When the door of a wafer box closes, something in it must press each of 25 wafers back into rear seats and hold it at mid slot. Design that piece; 200,000 a year.

Origin at the door's face on the middle wafer's height; depths run inward. Wafers are 300 x 0.775 mm at 10 mm pitch. Seated, their centres lie at depth 169.7, but door and latch may give 1.2 mm. Each needs about 3 N and may be touched only at its edge. It arrives 2.6 mm below mid slot and must be lifted there.

The door offers a cavity 272 mm tall and 162 mm wide. Its floor lies at depth 3 and meets the walls in a 0.8 mm radius. Eight cross ribs at 30 mm pitch end at depth 15.2 and may be slotted. Two long ribs at x ±43 end at depth 21 and stop anything pushed too far. The end walls reach depth 33.5 and may have openings. It is removed for washing, without tools, and must shed nothing.

Fifty equal springs in one clean piece call for an injection moulding in unfilled polycarbonate, as fibres could scratch silicon. A spine 12 mm wide lies on the cross ribs, and its keel drops into slots in them, so it cannot twist. A hook at each end clips into the end walls. Four small pads on the end bars set the seats' height and end 1 mm short of the cavity's floor. Pads that ran down to it would strike the radius round it and hold the piece 0.3 mm too far in, and the hooks, which have only 0.2 mm of play in their openings, wouldn't catch.

From the spine, 25 pairs of fingers slant towards the wafers and end in V seats at x ±50. The seats open at 90° over 8.6 mm, enough to catch a wafer 2.6 mm low and lift it.

Each finger is 7 mm wide and 2.8 mm thick, which gives about 0.7 N/mm at 50 mm. Drawn free, the seats stand 3.4 mm too far in. After door and latch have given 1.2 mm, 2.2 mm of bend is left: 1.6 N a finger, about 3 N a wafer. The root then sees 6 × 1.6 × 50 / (7 × 2.8²) = 9 MPa. That is low enough for long storage, though the loss by creep should be measured.

The model, in build123d:

```python
"""Front retainer. A spine with 25 pairs of spring fingers that follow the wafer's edge and end in V seats.
The origin is the brief's, but z points out of the door, so depths are negative; y runs up."""

from math import cos, radians, sqrt, tan
from build123d import *

DRAFT = 0.6
PLAY = 0.2
FACE_Y = 166
DOOR_Y = FACE_Y - 0.5  # the door's face on its stop, from the axis of wafers not yet pushed back: the latch draws it 0.5 past the docking plane at FACE_Y, and a full load takes that up
WAFER_D = 300
SLOTS = 25
PITCH = 10
SEAT_AT = 45
SEAT_R = 153
SEAT_PUSH = (SEAT_R - WAFER_D / 2) / cos(radians(SEAT_AT))  # how far the door pushes a wafer back
DOOR_T = 3
RETAINER_H, RETAINER_T, BAR_W, SPINE_W, KEEL_H = 270.6, 2.4, 40, 12, 5
SPRING_W, SPRING_T, SPRING_Z, SPRING_SLANT, SPRING_BEND = 7, 2.8, -18, 24, 3.4  # the bend includes what latch and door give
FRONT_SEAT_X, FRONT_SEAT_W, FRONT_SEAT_L, FRONT_SEAT_ANGLE = 50, 9, 3.4, 90  # flatter flanks than the rear seats': on opening, a wafer's rear edge comes down first
FRONT_SEAT_Z = sqrt((WAFER_D / 2) ** 2 - FRONT_SEAT_X ** 2) - SEAT_PUSH - DOOR_Y - SPRING_BEND
CLIP_W = 12
CLIP_Z = -30.3


def level(z):
    return Plane.XY.offset(z)


def beside(x):
    """Sketches in y and z, and extrudes to the right."""
    return Plane.YZ.offset(x)


def both_sides(points):
    return [*points, *[(-x, y) for x, y in reversed(points) if x]]


def slope(angle):
    return tan(radians(angle))


def spring_face(back=0):
    """The right fingers' face toward the wafers in x and z, from the spine to the seat's end, or the face that far behind it."""
    tip = FRONT_SEAT_X + FRONT_SEAT_L / 2
    z = FRONT_SEAT_Z + (1 + back) / cos(radians(SPRING_SLANT)) - FRONT_SEAT_L / 2 * slope(SPRING_SLANT)
    return [(0, SPRING_Z + back), (tip - (SPRING_Z + back - z) / slope(SPRING_SLANT), SPRING_Z + back), (tip, z)]


half, mouth = RETAINER_H / 2, FRONT_SEAT_W / 2 - 0.2
depth = mouth / slope(FRONT_SEAT_ANGLE / 2)
with BuildPart() as retainer:
    with BuildSketch(level(SPRING_Z)):
        Rectangle(SPINE_W, RETAINER_H - RETAINER_T)
    extrude(amount=SPRING_T)
    with BuildSketch(level(SPRING_Z + SPRING_T)):
        Rectangle(RETAINER_T - PLAY, RETAINER_H - RETAINER_T)
    extrude(amount=KEEL_H, taper=1)
    with BuildSketch(level(SPRING_Z)):
        with GridLocations(0, RETAINER_H - RETAINER_T, 1, 2):
            Rectangle(BAR_W, RETAINER_T)
    extrude(amount=-DOOR_T - SPRING_Z, taper=DRAFT)
    with BuildSketch(level(SPRING_Z)):
        with GridLocations(BAR_W - 5, RETAINER_H, 2, 2):  # pads that set the seats' height; they end clear of the radius round the cavity's floor
            Rectangle(3, 1.4)
    extrude(amount=-DOOR_T - SPRING_Z - 1, taper=DRAFT)
    with BuildPart(mode=Mode.PRIVATE) as finger:
        with BuildSketch(Plane.XZ * Pos(FRONT_SEAT_X, FRONT_SEAT_Z) * Rot(Z=-SPRING_SLANT) * Rot(Y=90)):
            Polygon(both_sides([(0, 0), (mouth, -depth), (mouth + 0.15, -depth), (mouth + 0.25, 1), (mouth + 0.2, 1 + SPRING_T)]))
        extrude(amount=3 * FRONT_SEAT_L, both=True)
        with BuildSketch(level(spring_face()[-1][1])):
            with Locations((FRONT_SEAT_X, 0)):
                Rectangle(FRONT_SEAT_L, 2 * FRONT_SEAT_W)
        extrude(amount=3 * FRONT_SEAT_L, both=True, taper=DRAFT, mode=Mode.INTERSECT)
        with BuildSketch(Plane.XZ):
            Polygon(*spring_face(), *spring_face(SPRING_T)[::-1])
        extrude(amount=SPRING_W / 2, both=True)
    with GridLocations(0, PITCH, 1, SLOTS):
        add([finger.part, finger.part.mirror(Plane.YZ)])
    with BuildSketch(beside(0)):
        Polygon((half, SPRING_Z), (half + 0.4, CLIP_Z + 3), (half + 1.7, CLIP_Z + 0.6), (half + 1.7, CLIP_Z), (half + 0.3, CLIP_Z), (half, CLIP_Z - 2), (half - 1.4, CLIP_Z - 2), (half - 2, SPRING_Z))
        mirror(about=Plane.YZ)
    extrude(amount=CLIP_W / 2, both=True)

result = retainer.part
```
